This cross member supports the middle of a vehicle's loading deck and passes the load to two posts. 300 a year.

Take the vehicle's centre plane and the underside of the 5 mm aluminium deck plate as datums. The bar lies against that underside and becomes part of the welded deck. The posts, 30 mm across, stand below it, 225 mm to each side; an M8 bolt comes up through each. Ribs 40 mm wide meet its front and rear faces 110 mm to each side. A light strip runs along the deck's edge, 266 mm from the centre. A lidar looks out underneath, so nothing may hang lower than 34 mm.

With 450 kg on the deck, this member's share is about 1,850 N, spread between the posts. Use is indoors.

The load is a plain bending case: 1,850 N spread over 450 mm gives 104 N m. A 40 x 20 mm flat bar has a section modulus of 2,670 mm3, so it sees 39 MPa, and alone it would sag a little over 1 mm. At 10 mm high it would see 156 MPa, too much for 6061 softened by welding, and sag eight times as far.

The 20 mm height also gives the M8 bolts a full thread in the bar itself, so no nuts are needed above the posts. Both holes are tapped right through before welding; the bolts' play in the posts' 10 mm bores takes up the deck's distortion.

I saw it to 524 mm, which leaves 4 mm to the light strip at each end. Stock 6061 flat needs no other shaping.

The model, in CadQuery:

```python
"""Middle deck bar. z = 0 is its underside; the deck plate's underside, the datum, is at z = 20."""

import cadquery as cq

SIDES = (1, -1)  # left, right
BAR_W, BAR_H, BAR_LS = 40, 20, {"Front": 524, "Middle": 524, "Tail": 480}
ROWS = {"Front": (200, -360), "Middle": (225, 176), "Tail": (135, 380)}  # posts

row = "Middle"

bar = (
    cq.Workplane("XY")
    .box(BAR_LS[row], BAR_W, BAR_H, centered=(True, True, False))
    .faces(">Z")
    .workplane()
    .pushPoints([(s * ROWS[row][0], 0) for s in SIDES])
    .hole(8)
)

result = bar
```
